To keep a small motor from sliding out of a gearbox's neck when its leads are tugged, a part must reach round the motor's tail and catch the neck on both sides, put on and removed by hand. Distances run from the axle, along the motor: the neck, 17.2 mm over its flats, ends at 37.3 mm and has on each flat a hooked lug 5 mm wide and 2 mm high, whose catching face is at 31.9 mm with 1 mm of room under the hook; the motor, 15 mm over its flats, ends at 51.2 mm with a round boss of 10 mm, and two solder tags stand out of one flat at 48 mm, 11.2 mm apart inside. Forty thousand a year are needed, for indoor use.

It has to stretch over hooks and then stay tight, so the material is TPU, injection moulded over a core shaped like the motor. Two slides form the legs and their windows.

The strap is a U, 0.8 mm thick, which fits the 1 mm under the hooks. It is moulded short by 0.35 mm at the motor's end and by another 0.35 mm at the lugs. Each leg of about 19 mm is therefore stretched by almost 4% and pulls the motor into its seat.

Windows of 5 x 5.8 mm pass over the 5 mm lugs. The legs are 12.6 mm wide there, which leaves 3.4 mm of material on each side of the window. Behind the neck they narrow to 9.4 mm and pass between the solder tags with 0.9 mm to spare on each side. At the closed end a wider ring with a 10.2 mm hole fits round the motor's boss and keeps the strap centred.

CAD program (CadQuery, mm):

```python
"""Motor strap."""

import cadquery as cq

RUN_PLAY = 0.2
NECK_END = 37.3
NECK_W = 17.2
LUG_X = 31.9
MOTOR_X = 26.2
MOTOR_FLATS = 15
CAN_L = 20
CAP_L = 5
CAP_EDGE_R = 1.8
TAIL_D = 10
STRAP_T, STRAP_W, STRAP_END_W, STRAP_TIP_X, STRAP_STEP_X, STRAP_RING_D = 0.8, 9.4, 12.6, 29.7, 38.8, 13.6
STRAP_WINDOW_L, STRAP_WINDOW_W, STRAP_R = 5, 5.8, 0.4
STRAP_STRETCH = 0.35  # it is moulded short by this at the end cap, and again at the lugs
STRAP_STEP_L, STRAP_TIP_LIFT, STRAP_HUG, STRAP_RING_W = 0.6, 0.1, 0.15, 10.4
STRAP_END_X = MOTOR_X + CAN_L + CAP_L - STRAP_STRETCH


def flatted(diameter, flats):
    """A circle with two flats, square to y."""
    return cq.Sketch().circle(diameter / 2).rect(2 * diameter, flats, mode="i")


def both_sides(points):
    """An outline from its upper half, given from left to right."""
    return [*[(x, -y) for x, y in points], *points[::-1]]


def strap_block(out):
    """The strap's outline seen along y, `out` from its inner face, as a block: from one tip round the motor's end cap to the other."""
    side = [(STRAP_TIP_X, NECK_W / 2 + STRAP_TIP_LIFT + out), (NECK_END, NECK_W / 2 + out), (STRAP_END_X + out, MOTOR_FLATS / 2 - STRAP_HUG + out)]
    return (
        cq.Workplane("XZ")
        .polyline(both_sides(side)).close()
        .extrude(STRAP_END_W / 2, both=True)
        .edges("|Y and >X").fillet(CAP_EDGE_R + out)
    )


plan = (
    cq.Workplane("XY")
    .polyline(both_sides([(STRAP_TIP_X, STRAP_END_W / 2), (STRAP_STEP_X, STRAP_END_W / 2), (STRAP_STEP_X + STRAP_STEP_L, STRAP_W / 2),
                          (STRAP_END_X + 2 * STRAP_T, STRAP_W / 2)])).close()
    .moveTo(LUG_X + STRAP_STRETCH + STRAP_WINDOW_L / 2, 0)
    .rect(STRAP_WINDOW_L, STRAP_WINDOW_W)
    .extrude(NECK_W, both=True)
    .edges("|Z").fillet(STRAP_R)
)

end = cq.Workplane("YZ", origin=(STRAP_END_X, 0, 0))
ring = end.placeSketch(flatted(STRAP_RING_D, STRAP_RING_W)).extrude(STRAP_T)
tail_hole = end.circle((TAIL_D + RUN_PLAY) / 2).extrude(2 * STRAP_T, both=True)

result = strap_block(STRAP_T).cut(strap_block(0)).intersect(plan).union(ring).cut(tail_hole)
```
